- Cover for the outside of a mower's drive wheel: it hides the axle nut, keeps clippings out and gives the wheel its look.
- Datum: the wheel's outer plane, on its axis; outward is positive.
- The wheel has a 142.8 mm recess, 10 mm deep. Six lips, each 13 mm wide, reach in to 141 mm diameter between 0 and −3 mm.
- The axle's threaded end stands 3 mm out of the plane; its nut is 13 mm across flats.
- At most 14 mm may stand proud, so that the wheel stays inside the mower's flank.
- Pushed on by hand at assembly, and it comes off again to reach the nut. Brushes past shrubs and edging.
- 120,000 a year.

It has to spring over the wheel's lips and come off again, so I choose unfilled polypropylene, which stretches further than a glass-filled grade. A skirt of 140.7 mm diameter fits inside the lips with 0.15 mm to spare. Below them it carries a bead of 142.1 mm, which catches by 0.55 mm. Passing a lip bends the skirt by under 1 % of its radius, and a long taper under the bead leads it in.

The bead's upper side slopes at 45°, from 140.7 mm diameter at −3.25 mm to 142.1 mm at −3.95 mm, so that lifting the face bends the skirt inward and frees it. A side square to the pull would hook flat under the lips and lock there. The flange lies flat on the wheel and gives fingers no hold, so it has a notch under its edge for a screwdriver, 10 mm wide, 1.2 mm high and 2 mm deep. The notch ends 0.6 mm outside the recess, which stays covered.

The bead is an undercut all the way round, so two slides form it. A flange out to 74 mm radius rests on the wheel and covers the recess's edge.

The middle is a dome 9.8 mm high. Its underside lies at 7.5 mm and clears the axle's end by 4.5 mm. Eight round-cornered pockets lie round the dome; the underside follows their floors, so the wall under them stays about 2.3 mm and doesn't sink.

CAD program (FreeCAD, mm):

```python
"""Wheel face."""

import math
import FreeCAD as App
import Part
from FreeCAD import Vector

FACE_R = 74
FACE_RIBS = 8
FACE_ANGLE = 20
Z = Vector(0, 0, 1)


def turned(*profile):
    """A solid of revolution about z, from (radius, height) points."""
    points = [Vector(r, 0, z) for r, z in profile]
    return Part.Face(Part.makePolygon(points + points[:1])).revolve(Vector(), Z, 360)


LIP_R = 70.5

dome, pocket, skirt, top, groove = 46, 69, LIP_R - 0.15, 2.7, -1.9


def outline(inset, z):
    """The outline of a pocket astride the x axis, drawn in by inset, at height z."""
    rib, corner = 2.6 / 2, 3.5
    inner, outer = dome - 2 + inset, pocket - inset
    # one side, with its rib along x
    y = rib + corner
    x = math.sqrt((pocket - corner) ** 2 - y ** 2)
    end = math.atan2(y, x)
    middle = (end - math.pi / 2) / 2
    side = [
        Vector(math.sqrt(inner ** 2 - (rib + inset) ** 2), rib + inset, z),
        Vector(x, rib + inset, z),
        Vector(x + (corner - inset) * math.cos(middle), y + (corner - inset) * math.sin(middle), z),
        Vector(outer * math.cos(end), outer * math.sin(end), z),
    ]
    turn = App.Rotation(Z, -180 / FACE_RIBS)
    a = [turn.multVec(p) for p in side]
    b = [Vector(p.x, -p.y, p.z) for p in a]
    curves = [
        Part.LineSegment(a[0], a[1]),
        Part.Arc(a[1], a[2], a[3]),
        Part.Arc(a[3], Vector(outer, 0, z), b[3]),
        Part.Arc(b[3], b[2], b[1]),
        Part.LineSegment(b[1], b[0]),
        Part.Arc(b[0], Vector(inner, 0, z), a[0]),
    ]
    return Part.Wire([c.toShape() for c in curves])


# eight, round in their outer corners, with a floor that dips into a groove round the dome
depth = top - groove + 0.5
plan = Part.makeLoft([outline(0, top), outline(depth * math.tan(math.radians(5)), top - depth)], True, True)
floor = turned((dome + 0.05, top), (dome + 0.55, groove), (dome + 1.5, groove), (dome + 10, 0.5), (FACE_R, 0.7), (FACE_R, top))
pockets = [
    plan.rotated(Vector(), Z, FACE_ANGLE + (i + 0.5) * 360 / FACE_RIBS).common(floor)
    for i in range(FACE_RIBS)
]

face = turned(
    (0, 9.8), (dome - 8, 9.3), (dome - 0.5, 7.5), (dome + 0.05, top), (FACE_R, top), (FACE_R, 0),
    (skirt, 0), (skirt, -3.25), (skirt + 0.7, -3.95), (skirt + 0.65, -5), (skirt - 0.8, -8), (skirt - 1.9, -8), (skirt - 2.1, -1.7),  # the bead slopes both ways, to go on and come off
    (dome + 10.3, -1.8), (dome + 1.8, groove - 2.3), (dome - 1.5, groove - 2.3), (dome - 2.7, 5.6), (dome - 8.2, 7), (0, 7.5),
)
# only the circles reach across to -x
rims = [
    e for e in face.Edges
    if e.BoundBox.ZMin > 7.2 and e.BoundBox.XMin < -1
    or e.BoundBox.ZMin > 2.6 and e.BoundBox.XMin < -pocket
]
face = face.makeFillet(0.9, rims)
face = face.cut(pockets)
# notch under the flange's edge, for a screwdriver
face = face.cut(Part.makeBox(4, 10, 2.4, Vector(FACE_R - 2, -5, -1.2)))

result = face
Part.show(result)
```
